Design the seat on which a hoist column is bolted to its base; 60 a year, indoors. The column's foot plate is 12.7 mm thick, 382 x 222 mm with 16 mm corners, and stands out 6 mm all round the column. Measured from the middle of the column's front face, its four M12 x 25 screws stand 130 mm to either side, 45 and 150 mm back, and are driven from above. Below lie two parallel closed tubes, 120 mm wide, at 45° to the column's face; their centrelines pass 105 mm in front of that same point and 60 mm behind it. The hoist carries 1,350 N at 782 mm in front of the column.

The load tips the column about the front edge of its foot with 1,350 N x 776 mm = 1,048 N·m. Shared by distance, that is about 3 kN in each rear screw.

Three of the screws stand over a closed tube or close to one, so nuts are out and the plate itself is tapped M12. At 12.7 mm thick it takes the 12.3 mm that the screws have left below the foot, about one diameter. But that leaves only 0.4 mm between their tips and the tubes, and a 25 mm screw may be 0.42 mm too long: a tip that meets a tube stops its screw before it clamps the foot. A 2.5 mm washer must therefore go under each head. The tips then clear the tubes by 2.9 mm, and the 9.8 mm of thread left in the plate is ample for 3 kN.

One rear screw lies 78 mm beyond the edge of the nearer tube. Its 3 kN bends a strip about 150 mm wide with 60 MPa, which S355 carries easily.

The outline repeats the foot's, 382 x 222 mm, so the two edges lie flush. The plate is laser-cut and welded to both tubes, which it also ties together. One front screw's hole lies across the rear edge of the rear tube, so the seam along that edge must stop 15 mm short of the hole on either side, or it runs into the thread. A 0.3 mm chamfer breaks the edges.

The model, in CadQuery:

```python
"""Column pad."""

import cadquery as cq

SOLE = 12.7
EDGE_BREAK = 0.3  # on cut edges that a hand meets, where the piece is too large to tumble
COLUMN_W = 370
COLUMN_D = 210
COLUMN_BOLTS = [(x, y) for x in (-130, 130) for y in (45, 150)]

d = 12
margin = 6

result = (
    cq.Workplane("XY")
    .box(COLUMN_W + 2 * margin, COLUMN_D + 2 * margin, SOLE, centered=(True, True, False))
    .translate((0, COLUMN_D / 2, 0))
    .edges("|Z")
    .fillet(10 + margin)
    .faces("|Z")
    .edges()
    .chamfer(EDGE_BREAK)
    .faces(">Z")
    .workplane(origin=(0, 0, SOLE))
    .pushPoints(COLUMN_BOLTS)
    .hole(d)
)
```
